- Clamps the rotor of a small pilot generator onto the end of an alternator's shaft.
- The rotor is a ring with a 35 mm bore, 80 mm outside. It sits against a shoulder and stands 1 mm past the shaft's end.
- An M12 class 8.8 flange screw on the axis pulls it tight. Its flange is 26.6 mm across, its head 11.5 mm high, and its tension reaches 38 kN.
- The pilot generator's fixed housing surrounds this space, with an 82 mm bore and an end wall 24 mm beyond the rotor's face.
- It turns at 1,800 rpm, and at 2,250 in overspeed.
- Cooling air brings some damp.
- Yearly need: 1,200.

The screw's flange is 26.6 across and the rotor's bore is 35, so the head alone would pull into the bore. This washer bridges the step.

It is 44 across and bears on a ring 4.5 wide. The pressure there is 38,000 / 558 mm² = 68 MPa, which doesn't mark a steel rotor. The 13.5 hole lets it sit up to 0.75 off centre, and the ring still has 3.7 at its narrowest.

The thickness comes from bending. The screw presses at about 10 radius and the rotor pushes back at about 20, which tries to dish the washer with 38,000 x 10 / 2π = 60 N m. In S355 at 8 thick it carries 355 x 15.25 x 8² / 4 = 87 N m before it gives way. An ordinary washer of 2.5 would dish long before the screw was tight.

Washer and head take 19.5 of the 24 available. I laser cut it from plate and zinc plate it.

The part in OpenSCAD (millimetres):

```openscad
// End washer. x runs along the shaft's axis from the face of the engine's flywheel housing;
// the shaft ends at -865, and the washer bears on the rotor's face at -866.

$fn = 96;

PILOT_X = [-865, -835];
END_WASHER_T = 8;
PILOT_END = PILOT_X[0] - 1;

d = 44;
bore = 13.5;  // clearance for M12
eps = 0.1;

translate([PILOT_END - END_WASHER_T, 0, 0])
    rotate([0, 90, 0])
        difference() {
            cylinder(d = d, h = END_WASHER_T);
            translate([0, 0, -eps])
                cylinder(d = bore, h = END_WASHER_T + 2 * eps);
        }
```
